- The hall half of a letterbox plate: it lines the door, carries a sprung flap and two draught brushes, and takes the clamping screws.
- Datum: middle of the back face, on the door. Cut-out 260 x 46 mm.
- A street sleeve, 252.7 x 38.7 mm at its root and 44 mm long, slides inside this one. The street frame's back stands 41.2 to 81.5 mm behind the datum.
- Screws at ±137.5 mm: M4, 90 degree heads 7.5 mm across. Nut ends 8 mm across come up to 4 mm forward of the datum.
- Brushes: 256 mm long, steel spine 3 mm high and 2.5 mm thick, outer edges at ±24 mm.
- Hinge axis 31 mm up, 8.8 mm forward; 6.2 mm hexagon pins, each entering with a 4 mm spring leg; flap ends ±142.5 mm, cap cheeks ±148.3 mm.
- Shut flap's back: 9.8 mm forward.
- 35 N at each pin. 100,000 a year; two sliding cores at most.

ABS, injection moulded along the sleeve, gives sleeve, lugs and brush seats in one piece. The hinge holes use up both sliding cores, so everything else must draw straight.

That settles the brush seats. Four tabs hold each spine, and a window through the plate behind every tab lets the mould form its underside. The brush slides in from one end, against stops, and its spine springs down behind a ramped barb.

The sleeve is 258 x 44 mm outside, 1 mm a side inside the cut-out, with 2 mm walls. It is 41.2 mm long, so it just meets the street frame on the thinnest door. A 0.6 mm chamfer leads the other sleeve in.

A 3 mm plate cannot swallow 4 mm of nut and a countersunk head. Bosses 5.3 mm high make 8.3 mm in all: a 4 mm pocket behind, the countersink in front and about 2.3 mm of ABS between. They stay 1.5 mm below the shut flap.

The model, in FreeCAD:

```python
"""Inner frame. Carries the female sleeve. The brush spines lie clear of its bore."""

from math import cos, radians, sin, sqrt, tan
import FreeCAD as App
import Part
from FreeCAD import Vector

LENGTH, HEIGHT = 300, 70
DOOR_MIN = 40
DRAFT = 0.5
PLAY = 0.2  # of the slip fits
ROOT_R, RAMP = 0.6, 15  # inside corners, and the slope of barbs
FLAP_L = 285
KNUCKLE_R = 5
CHEEK_T = 1.7
FLAP_BACK = 1
PLATE_H, PLATE_T, PLATE_R = 66, 3, 1
SLOT_Z = 34  # middle of plate and slot, above the flap's bottom edge
FLAP_GAP = 0.8
LUG_GAP, CHEEK_GAP = 0.8, 1  # take the sawing and moulding tolerances, and the frame's shrinking in frost and growth in sun
LUG_DROP, CHIN_ANGLE, LEG_SLOT_W, LEG_SLOT_DROP = 6.3, 30, 2.7, 4.7  # the spring's leg goes in through a slot in the lug
STOP_L, STOP_T, STOP_X, STOP_Z = 8, 1.6, 137, -28.5  # ribs on which the shut flap lands
SLEEVE_L, SLEEVE_H, SLEEVE_R = 258, 44, 6  # outside of the female sleeve, for a 260 x 46 door cut-out with an 11 hole at each fixing
FIXING_CENTRES = 275
WALL = 2
SCREW_HOLE_D, SINK_D, BOSS_D, BOSS_H = 4.5, 8.4, 13, 5.3  # for an M4 countersunk screw
POCKET_D, POCKET_H = 9, 4  # takes the sleeve nut's end on the thinnest doors
BEAD_H, RIB_T = 0.7, 1.5  # brush seats
TABS, TAB_PITCH, TAB_L, TAB_REACH, SHUT_OFF = 4, 64, 16, 1.6, 3
GASKET_T = 2
SQUEEZE_MAX = 0.4
BRUSH_L, BRUSH_H, SPINE_H, SPINE_T = 256, 24, 3, 2.5
PIN_AF = 6.2
SLOPE = tan(radians(DRAFT))
FLAP_DROP = HEIGHT - KNUCKLE_R
HINGE_Y, HINGE_Z = -(PLATE_T + FLAP_GAP + KNUCKLE_R), FLAP_DROP - SLOT_Z
STOP_H = FLAP_GAP + KNUCKLE_R + FLAP_BACK
CAP_W = (LENGTH - FLAP_L) / 2
CAP_ROOM = CAP_W - CHEEK_T
LUG_X, LUG_W = FLAP_L / 2 + LUG_GAP, CAP_ROOM - LUG_GAP - CHEEK_GAP
SPAN = DOOR_MIN + GASKET_T * (1 - SQUEEZE_MAX)  # between the frames' backs, pushed right home
SEAT_Z, SEAT_X, SEAT_T = BRUSH_H + PLAY / 2, BRUSH_L / 2 + PLAY, SPINE_T + PLAY  # the room for a brush's spine
FIXINGS = [(side * FIXING_CENTRES / 2, 0) for side in (-1, 1)]
TAB_XS = [(i - (TABS - 1) / 2) * TAB_PITCH for i in range(TABS)]
FORWARD = Vector(0, -1, 0)


def linked(arcs):
    """A closed wire of arcs, with a straight line from each to the next."""
    edges = []
    for arc, following in zip(arcs, arcs[1:] + arcs[:1]):
        edges.append(arc.toShape())
        edges.append(Part.LineSegment(arc.EndPoint, following.StartPoint).toShape())
    return Part.Wire(edges)


def rounded_rect(length, height, radius, y, inset=0):
    x, z, r = length / 2 - radius, height / 2 - radius, radius - inset
    arcs = []
    for cx, cz, start in ((x, z, 0), (-x, z, 90), (-x, -z, 180), (x, -z, 270)):
        angles = [radians(start + turn) for turn in (0, 45, 90)]
        arcs.append(Part.Arc(*[Vector(cx + r * cos(a), y, cz + r * sin(a)) for a in angles]))
    return linked(arcs)


def stop_outline(length, width, y):
    """A slot shape around the middle of the right flap stop."""
    r = width / 2
    left, right = STOP_X - length / 2 + r, STOP_X + length / 2 - r
    return linked(
        [
            Part.Arc(Vector(right, y, STOP_Z - r), Vector(right + r, y, STOP_Z), Vector(right, y, STOP_Z + r)),
            Part.Arc(Vector(left, y, STOP_Z + r), Vector(left - r, y, STOP_Z), Vector(left, y, STOP_Z - r)),
        ]
    )


def block(x, z, length, height, y, depth, taper=0):
    """A block centred on x and z that reaches forward from y by depth, and narrows by taper."""
    outlines = []
    for reach in (0, depth):
        a, b = length / 2 - reach * tan(radians(taper)), height / 2 - reach * tan(radians(taper))
        corners = [(-a, -b), (a, -b), (a, b), (-a, b), (-a, -b)]
        outlines.append(Part.makePolygon([Vector(x + u, y - reach, z + v) for u, v in corners]))
    return Part.makeLoft(outlines, True, True)


def round_block(x, z, diameter, y, depth, taper):
    """A cone that reaches forward from y by depth, and narrows by taper."""
    r = diameter / 2
    return Part.makeCone(r, r - depth * tan(radians(taper)), depth, Vector(x, y, z), FORWARD)


def sleeve_outline(inset, y):
    """The female sleeve's outside, less inset all round."""
    return rounded_rect(SLEEVE_L, SLEEVE_H, SLEEVE_R, y, inset)


def sleeve_block(inset, front, back):
    """A drafted block that reaches to front and back of a frame's back face, where it is the sleeve's outline less inset."""
    return Part.makeLoft(
        [sleeve_outline(inset - front * SLOPE, -front), sleeve_outline(inset + back * SLOPE, back)], True, True
    )


def lug_wedge():
    """The drafted slab in which the right hinge lug stands."""
    return block(
        LUG_X + LUG_W / 2, HINGE_Z, LUG_W, HEIGHT, -PLATE_T, FLAP_GAP + 2 * KNUCKLE_R + LUG_GAP, DRAFT
    )


def from_hinge(y, z):
    """A point in the middle plane, measured from the hinge's axis."""
    return Vector(0, HINGE_Y + y, HINGE_Z + z)


def lug_hole():
    """A hexagon for the hinge pin's head, and the slot through which its spring's leg goes in."""
    across_flats = PIN_AF + PLAY
    leg_slot = Part.makeBox(
        LENGTH / 2, LEG_SLOT_W, LEG_SLOT_DROP, from_hinge(across_flats / 2 - LEG_SLOT_W, -LEG_SLOT_DROP)
    )
    leg_slot = leg_slot.makeFillet(ROOT_R, [e for e in leg_slot.Edges if e.BoundBox.XLength > 1])
    r = across_flats / 2 / cos(radians(30))
    corners = [from_hinge(r * cos(radians(a)), r * sin(radians(a))) for a in range(30, 390, 60)]
    hexagon = Part.Face(Part.makePolygon(corners + corners[:1])).extrude(Vector(LENGTH / 2, 0, 0))
    return hexagon.fuse(leg_slot).removeSplitter()


def frame_with_sleeve(inset, depth):
    """What both frames share: plate, hinge lugs, flap stops and a sleeve, still solid. Origin: middle of the back face."""
    reach, top = KNUCKLE_R + FLAP_GAP, PLATE_H / 2 - HINGE_Z
    chin = (-KNUCKLE_R * sin(radians(CHIN_ANGLE)), -KNUCKLE_R * cos(radians(CHIN_ANGLE)))
    heel = (chin[0] + (LUG_DROP + chin[1]) / tan(radians(CHIN_ANGLE)), -LUG_DROP)
    brow = from_hinge(sqrt(KNUCKLE_R**2 - top**2), top)
    knuckle = Part.Arc(brow, from_hinge(-KNUCKLE_R, 0), from_hinge(*chin)).toShape()
    rest = Part.makePolygon(
        [
            from_hinge(*chin),
            from_hinge(*heel),
            from_hinge(reach, -LUG_DROP - reach * SLOPE),
            from_hinge(reach, top),
            brow,
        ]
    )
    lug = Part.Face(Part.Wire([knuckle] + rest.Edges)).extrude(Vector(LENGTH / 2, 0, 0))
    lug = lug.cut(lug_hole()).common(lug_wedge())
    stop_draft = 2 * STOP_H * SLOPE
    stop = Part.makeLoft(
        [
            stop_outline(STOP_L, STOP_T, -PLATE_T),
            stop_outline(STOP_L - stop_draft, STOP_T - stop_draft, -PLATE_T - STOP_H),
        ],
        True,
        True,
    )
    plate = Part.makeLoft(
        [
            rounded_rect(LENGTH, PLATE_H, PLATE_R, -PLATE_T),
            rounded_rect(LENGTH, PLATE_H, PLATE_R, 0, PLATE_T * tan(radians(2 * DRAFT))),
        ],
        True,
        True,
    )
    middle, across = Vector(0, 0, 0), Vector(1, 0, 0)
    plate = plate.multiFuse(
        [lug, lug.mirror(middle, across), stop, stop.mirror(middle, across), sleeve_block(inset, 0, depth)]
    ).removeSplitter()
    # the feet of lugs, stops and sleeve, inside the plate's outline
    x, z = LENGTH / 2 - PLATE_R, PLATE_H / 2 - PLATE_R
    roots = []
    for edge in plate.Edges:
        c = edge.CenterOfMass
        if abs(c.x) < x and -PLATE_T - 0.1 < c.y < 0.1 and abs(c.z) < z:
            roots.append(edge)
    return plate.makeFillet(ROOT_R, roots)


def back_openings():
    """What is open to the inner frame's back: a window behind each brush tab, and a pocket in each screw boss."""
    depth = SEAT_T + PLATE_T + ROOT_R
    flare = 2 * depth * tan(radians(SHUT_OFF))
    windows = [
        block(x, side * (SEAT_Z - TAB_REACH / 2), TAB_L + flare, TAB_REACH + flare, ROOT_R, depth, SHUT_OFF)
        for x in TAB_XS
        for side in (-1, 1)
    ]
    pockets = [round_block(x, z, POCKET_D, 0, POCKET_H, 2 * DRAFT) for x, z in FIXINGS]
    return windows + pockets


frame = frame_with_sleeve(0, SPAN)

# each brush spine lies between this bead and a rib, behind the tabs
bead = Part.Face(sleeve_outline(SLEEVE_H / 2 - SEAT_Z + SPINE_H + PLAY, -PLATE_T)).extrude(FORWARD * BEAD_H)
additions = [bead]
for side in (-1, 1):
    rib = block(0, side * (SEAT_Z + RIB_T / 2), 2 * SEAT_X, RIB_T, -PLATE_T, SEAT_T)
    end_stop = block(
        -SEAT_X - RIB_T / 2,
        side * (SEAT_Z + (RIB_T - TAB_REACH) / 2),
        RIB_T,
        TAB_REACH + RIB_T,
        -PLATE_T,
        SEAT_T,
    )
    additions += [rib, end_stop]

for side in (-1, 1):  # barbs: the spine springs down behind them
    z = side * (BRUSH_H - SPINE_H / 2) - SPINE_H / 3
    barb = Part.makePolygon(
        [
            Vector(SEAT_X, -PLATE_T, z),
            Vector(SEAT_X, -PLATE_T - BEAD_H, z),
            Vector(SEAT_X + BEAD_H / tan(radians(RAMP)), -PLATE_T, z),
            Vector(SEAT_X, -PLATE_T, z),
        ]
    )
    additions.append(Part.Face(barb).extrude(Vector(0, 0, 2 * SPINE_H / 3)))

tabs = [
    block(
        x,
        side * (SEAT_Z + (RIB_T - TAB_REACH) / 2),
        TAB_L,
        TAB_REACH + RIB_T,
        -PLATE_T - SEAT_T,
        RIB_T,
        2 * DRAFT,
    )
    for x in TAB_XS
    for side in (-1, 1)
]
bosses = [round_block(x, z, BOSS_D, -PLATE_T, BOSS_H, 2 * DRAFT) for x, z in FIXINGS]
frame = frame.multiFuse(additions + tabs + bosses).removeSplitter()

for x, z in FIXINGS:
    head = Vector(x, -PLATE_T - BOSS_H, z)
    frame = frame.cut(Part.makeCylinder(SCREW_HOLE_D / 2, BOSS_H + PLATE_T, head, -FORWARD))
    frame = frame.cut(Part.makeCone(SINK_D / 2, 0, SINK_D / 2, head, -FORWARD))
for opening in back_openings():
    frame = frame.cut(opening)
frame = frame.cut(sleeve_block(WALL, PLATE_T + BEAD_H, SPAN)).removeSplitter()

sleeve_end = max(frame.Faces, key=lambda face: face.CenterOfMass.y)
mouth = [e for wire in sleeve_end.Wires if not wire.isSame(sleeve_end.OuterWire) for e in wire.Edges]
frame = frame.makeChamfer(ROOT_R, mouth)  # leads the male sleeve in

result = frame
Part.show(result)
```
